Please draw the hood over a servo motor's encoder. It also carries the encoder's receptacle, and it keeps coolant out.

Datum: the motor's flat rear face is z = 0, on the shaft axis, with z to the rear and y up. That face has M4 threads at x and y = ±37. The encoder is 76 across up to z = 4, then 62, and its parts reach z = 21.3. Five thin wires circle it out to radius 37.5.

The receptacle faces up at x = 17, y = 56. Its flange is 25.4 square, with M3 screws on an 18.3 square, and it needs a 16 port. Its screws must not open a way for water. Gaskets are 1.5 mm rubber: 3 wide on the motor's face, and a ring of 16 inside and 20 outside under the receptacle.

Another receptacle's flange begins at x = 44.8 on the same face. Quantity: 1,500 a year.

A drum for the encoder and a box for the receptacle make one simple hollow, open at the front, so a gravity die can form it in A356 without a loose core. The drum has a radius of 42.5 and walls of about 3 mm. Its room is 23.5 deep and clears the encoder's parts by 2.2.

The receptacle sets the height: its 25.4 flange needs a face that long, and the hood is 26.5 deep. The wall under it is 9.5 thick, so the M3 threads, 6.3 deep, stay blind and cannot leak.

The base is a flange 88 square and 5 thick, which stays 0.8 mm short of the other receptacle. Its four screws lie outside the gasket.

Both sealing faces are milled, with recesses 1.2 deep. The 1.5 mm gaskets are squeezed by a fifth, however hard the screws are tightened.

The model, in OpenSCAD:

```openscad
// Encoder cover.

$fn = 180;

EPS = 0.01;
STOCK = 1.5;
DRAFT = 1;
GASKET_GAP = 1.2;
GASKET_W = 3;
GASKET_PLAY = 0.25;
PITCH = 0.5;        // M3
TAP_DRILL = 2.5;    // M3
CLEAR = 4.5;        // M4
DRILL_POINT = 140;
SMALL_HOLES = 18.3;
SMALL_TAP = 6.3;
SMALL_PORT = 16;
SMALL_GASKET = [16, 20];
SMALL_RECESS = SMALL_GASKET[1] + 2 * GASKET_PLAY;
COVER_H = 26.5;
COVER_HALF = 44;
COVER_TOP = 56;
COVER_CORNER = 7;
COVER_FLANGE_T = 5;
COVER_R = 42.5;
COVER_WALL = 3;
BOX_X = 17;
BOX_W = 29;
BOX_ROOM_W = 19;
BOX_ROOF = 46.5;
BOX_ROOM_R = 3.5;
BOX_PORT_Z = COVER_H / 2;
ROOM_FILLET = 1.5;

function square_points(side, x = 0, y = 0) =
    [for (p = [[1, 1], [-1, 1], [-1, -1], [1, -1]]) [x + p[0] * side / 2, y + p[1] * side / 2]];

COVER_POINTS = square_points(2 * (COVER_HALF - COVER_CORNER));
BOX_POINTS = square_points(SMALL_HOLES, BOX_X, BOX_PORT_Z);

// How far a drafted wall has moved in at height z; the draft starts under the stock.
function drafted(z, angle) = (z + STOCK) * tan(angle);

// A contour is a counterclockwise list of arcs [x, y, radius, from, to], joined by lines.
// Radius 0 is a sharp inner corner, which grows round as the contour moves in.
function arc_steps(arc) = arc[2] == 0 ? 8 : ceil(abs(arc[4] - arc[3]) * $fn / 360);

function inset(contour, d) = [
    for (arc = contour)
        let (n = arc_steps(arc))
            for (i = [0 : n])
                let (a = arc[3] + (arc[4] - arc[3]) * i / n)
                    [arc[0] + (arc[2] - d) * cos(a), arc[1] + (arc[2] - d) * sin(a)]
];

// Solid through the contour at each layer [z, inset].
module tapered(contour, layers) {
    rings = [for (layer = layers) [for (p = inset(contour, layer[1])) [p[0], p[1], layer[0]]]];
    n = len(rings[0]);
    top = (len(layers) - 1) * n;
    polyhedron(
        points = [for (ring = rings) for (p = ring) p],
        faces = concat(
            [[for (i = [0 : n - 1]) i]],
            [[for (i = [n - 1 : -1 : 0]) top + i]],
            [for (k = [0 : len(layers) - 2]) for (i = [0 : n - 1])
                let (a = k * n + i, b = k * n + (i + 1) % n)
                    each [[a, a + n, b + n], [a, b + n, b]]]
        ),
        convexity = 6
    );
}

module rounded_rectangle(w, h, r) {
    hull()
        for (x = [-1, 1], y = [-1, 1])
            translate([x * (w / 2 - r), y * (h / 2 - r)])
                circle(r);
}

// Tapped blind hole from z = 0 down, with the drill's point.
module tapped(d, depth) {
    // A tap's hole goes on under the thread.
    drill_depth = depth + 1.6 * PITCH;
    point = TAP_DRILL / 2 / tan(DRILL_POINT / 2);
    rotate_extrude()
        polygon([
            [0, EPS], [0, -drill_depth - point],
            [TAP_DRILL / 2, -drill_depth], [TAP_DRILL / 2, -depth],
            [d / 2, -depth], [d / 2, EPS]
        ]);
}

module from_top(x, z) {
    translate([x, COVER_TOP, z])
        rotate([-90, 0, 0])
            children();
}

// The mouth of the encoder cover: a drum, and a box under the receptacle.
module cover_room(grown = 0) {
    circle(COVER_R - COVER_WALL + grown);
    translate([BOX_X, BOX_ROOF / 2 + grown])
        rounded_rectangle(BOX_ROOM_W + 2 * grown, BOX_ROOF, BOX_ROOM_R + grown);
}

module flange() {
    c = COVER_HALF - COVER_CORNER;
    half = BOX_W / 2 + 3;
    r = 3;
    contour = [
        [c, c, COVER_CORNER, 0, 90],
        [BOX_X + half, COVER_HALF, 0, 90, 0],
        [BOX_X + half - r, COVER_TOP - r, r, 0, 90],
        [BOX_X - half + r, COVER_TOP - r, r, 90, 180],
        [BOX_X - half, COVER_HALF, 0, 180, 90],
        [-c, c, COVER_CORNER, 90, 180],
        [-c, -c, COVER_CORNER, 180, 270],
        [c, -c, COVER_CORNER, 270, 360]
    ];
    tapered(contour, [for (z = [0, COVER_FLANGE_T]) [z, drafted(z, DRAFT)]]);
}

module drum() {
    r = 4;
    lean = atan(0.8 / COVER_H);
    z = COVER_H - r;
    x = COVER_R - z * tan(lean) - r / cos(lean);
    steps = 24;
    rotate_extrude()
        polygon(concat(
            [[0, 0], [COVER_R, 0]],
            [for (i = [0 : steps])
                let (a = lean + (90 - lean) * i / steps)
                    [x + r * cos(a), z + r * sin(a)]],
            [[0, COVER_H]]
        ));
}

module box() {
    foot = BOX_W / 2 - drafted(0, DRAFT);
    head = BOX_W / 2 - drafted(COVER_H, DRAFT);
    translate([BOX_X, COVER_TOP, 0])
        rotate([90, 0, 0])
            linear_extrude(COVER_TOP - STOCK)
                polygon([[-foot, 0], [foot, 0], [head, COVER_H], [-head, COVER_H]]);
}

// The drafted hollow, with a fillet round its roof.
module room() {
    r = COVER_R - COVER_WALL;
    left = BOX_X - BOX_ROOM_W / 2;
    right = BOX_X + BOX_ROOM_W / 2;
    a_left = acos(left / r);
    a_right = acos(right / r);
    step = 360 / $fn;
    y = BOX_ROOF - BOX_ROOM_R;
    // The inner corners hold the end points of the drum's arc.
    contour = [
        [0, 0, r, a_left + step, 360 + a_right - step],
        [right, r * sin(a_right), 0, a_right, 0],
        [right - BOX_ROOM_R, y, BOX_ROOM_R, 0, 90],
        [left + BOX_ROOM_R, y, BOX_ROOM_R, 90, 180],
        [left, r * sin(a_left), 0, 180, a_left]
    ];
    lean = 2 * DRAFT;
    z = COVER_H - COVER_WALL - ROOM_FILLET;
    d = drafted(z, lean) + ROOM_FILLET / cos(lean);
    steps = 12;
    tapered(contour, concat(
        [[-EPS, drafted(-EPS, lean)]],
        [for (i = [0 : steps])
            let (a = lean + (90 - lean) * i / steps)
                [z + ROOM_FILLET * sin(a), d - ROOM_FILLET * cos(a)]]
    ));
}

module cover_casting() {
    difference() {
        union() {
            flange();
            drum();
            box();
        }
        room();
    }
}

module cover() {
    port_depth = COVER_TOP - BOX_ROOF + 3;
    difference() {
        cover_casting();
        translate([0, 0, -EPS])
            linear_extrude(GASKET_GAP + EPS)
                cover_room(GASKET_W + GASKET_PLAY);
        for (p = COVER_POINTS)
            translate([p[0], p[1], -1])
                cylinder(d = CLEAR, h = COVER_FLANGE_T + 2);
        from_top(BOX_X, BOX_PORT_Z) {
            translate([0, 0, -port_depth])
                cylinder(d = SMALL_PORT, h = port_depth + EPS);
            translate([0, 0, -GASKET_GAP])
                cylinder(d = SMALL_RECESS, h = GASKET_GAP + EPS);
        }
        for (p = BOX_POINTS)
            from_top(p[0], p[1])
                tapped(3, SMALL_TAP);
    }
}

cover();
```
